- The swivelling holder for the front roller of a robot vacuum cleaner; it must also help the nose onto 12 mm door sills.
- Datum: the floor under the swivel axis.
- Chassis: a round cup, 30.4 mm across at its roof, open at the belly 8.5 mm up. The flat roof is at 22.3 mm, and the fork turns against it endlessly. Ahead of the cup, the chassis's front slopes from the belly up to 17 mm.
- Swivel stem: steel, 3 mm, knurled, pressed in from above, its end at 17 mm.
- Roller: 14 mm across, 10 mm wide, its edges rounded to 1.7 mm, on a steel pin 2 x 16 mm that is smooth except for 2 mm of knurl at one end.
- Load: 72 N upward at the roller.
- Hair, grit, dry floors.
- 60,000 a year.

Acetal slides on the chassis without grease, so the fork needs no bearing. A 7 mm boss on top is the thrust face. Its 2.92 mm hole grips the stem over 5.3 mm.

The roller's axis is 5 mm behind the swivel, enough trail to make it follow. The roller has 0.3 mm free on each side. The pin holes are 1.98 mm, so the knurled end holds in one cheek. At 72 N each cheek, at least 2.4 mm thick, is pressed with 36/(2 x 2.4) = 7.5 MPa.

The cheeks reach down to 2.5 mm above the floor and rise forward at about 30 degrees. They act as skids: the chassis's sloping front lifts the nose until a 12 mm sill lies under the belly, the ramp takes over from there, and the roller has only the last 2.5 mm to climb.

A disc 29 mm across lies level with the belly and nearly closes the cup against hair. The mould needs two sliding pins for the axle holes.

CAD program (CadQuery, mm):

```python
"""Caster fork."""

import math
import cadquery as cq

WALL = 2.0
DRAFT = 0.7
LEAD_IN = 0.3
PRESS = 0.08
PIN_PRESS = 0.02
BELLY = 8.5
FLOOR = 11
GEAR_PIN = 2
CASTER_CUP = 29
CASTER_ROOF = 22.3
TRAIL = 5
ROLLER_R = 7
ROLLER_W = 10
STEM = 3
STEM_TOP = 32
STEM_L = 15
SKID_Z = 2.5  # the fork's cheeks lift the nose onto a sill, and leave this much for the roller to climb
SIDES = (1, -1)  # left and right


def polar(r, bearing, x=0, y=0):
    return x + r * math.cos(math.radians(bearing)), y + r * math.sin(math.radians(bearing))


def lean(height, draft=DRAFT):
    return abs(height) * math.tan(math.radians(draft))


def bore(at, d, mouth, end):
    """A round hole with a lead-in at its mouth."""
    way = math.copysign(1, end - mouth)
    side = [(0, mouth), (d / 2 + LEAD_IN, mouth), (d / 2, mouth + way * LEAD_IN), (d / 2, end), (0, end)]
    return cq.Workplane("XZ", origin=(*at, 0)).polyline(side).close().revolve(360, (0, 0, 0), (0, 1, 0))


def post(at, d, root, tip):
    """A drafted round boss or core, d across at its tip."""
    cone = cq.Solid.makeCone(d / 2 + lean(tip - root), d / 2, abs(tip - root), cq.Vector(*at, root), cq.Vector(0, 0, tip - root))
    return cq.Workplane(obj=cone)


def block(x0, x1, y0, y1, root, tip, r=0.0):
    """A drafted rib, pad or core with corners of radius r, of these sizes at its tip."""
    def outline(grow):
        sketch = cq.Sketch().rect(abs(x1 - x0) + 2 * grow, abs(y1 - y0) + 2 * grow)
        return sketch.vertices().fillet(r + grow).reset() if r else sketch
    return (
        cq.Workplane("XY", origin=((x0 + x1) / 2, (y0 + y1) / 2, root))
        .placeSketch(outline(lean(tip - root)), outline(0).moved(cq.Location(cq.Vector(0, 0, tip - root))))
        .loft(ruled=True)
    )


def hull(plane, circles):
    """The belt round circles (x, y, r), which are listed anticlockwise."""
    ways = [math.degrees(math.atan2(b[1] - a[1], b[0] - a[0]) - math.acos((a[2] - b[2]) / math.dist(a[:2], b[:2]))) for a, b in zip(circles, circles[1:] + circles[:1])]
    on = lambda c, way: polar(c[2], way, c[0], c[1])
    belt = cq.Workplane(plane).moveTo(*on(circles[0], ways[-1]))
    for k, c in enumerate(circles):
        come, go = ways[k - 1], ways[k - 1] + (ways[k] - ways[k - 1]) % 360
        belt = belt.threePointArc(on(c, (come + go) / 2), on(c, go))
        if k < len(circles) - 1:
            belt = belt.lineTo(*on(circles[k + 1], go))
    return belt.close()


x0, x1, half, top = -TRAIL - ROLLER_R - 0.5, ROLLER_R - TRAIL + 0.5, ROLLER_W / 2 + 0.3, 2 * ROLLER_R + 0.7
fork = (
    cq.Workplane("XY", origin=(0, 0, BELLY))
    .circle(CASTER_CUP / 2)
    .extrude(FLOOR - BELLY)
    .union(block(x0 - 1.2, x1 + 1.4, -half - 1.2, half + 1.2, FLOOR, top + WALL, 4))
    .union(post((0, 0), 7, top, CASTER_ROOF))
)

skid = hull(
    "XZ",
    [(-TRAIL, SKID_Z + 3.2, 3), (0, SKID_Z + 1.5, 1.5), (10.6, BELLY + 1, 1), (-TRAIL - 2.4, BELLY + 1, 1)],
).extrude(CASTER_CUP, both=True)
for s in SIDES:  # cheeks
    fork = fork.union(skid.intersect(block(-12, 14, s * (half + 0.15), s * (half + 2.6), FLOOR, SKID_Z - 0.5)))

fork = fork.cut(block(x0, x1, -half, half, BELLY, top, 2.8))
fork = fork.cut(bore((0, 0), STEM - PRESS, CASTER_ROOF, STEM_TOP - STEM_L - 0.3))
fork = fork.cut(
    cq.Workplane("XZ", origin=(-TRAIL, 0, ROLLER_R))
    .circle((GEAR_PIN - PIN_PRESS) / 2)
    .extrude(CASTER_CUP / 2, both=True)
)

result = fork
```
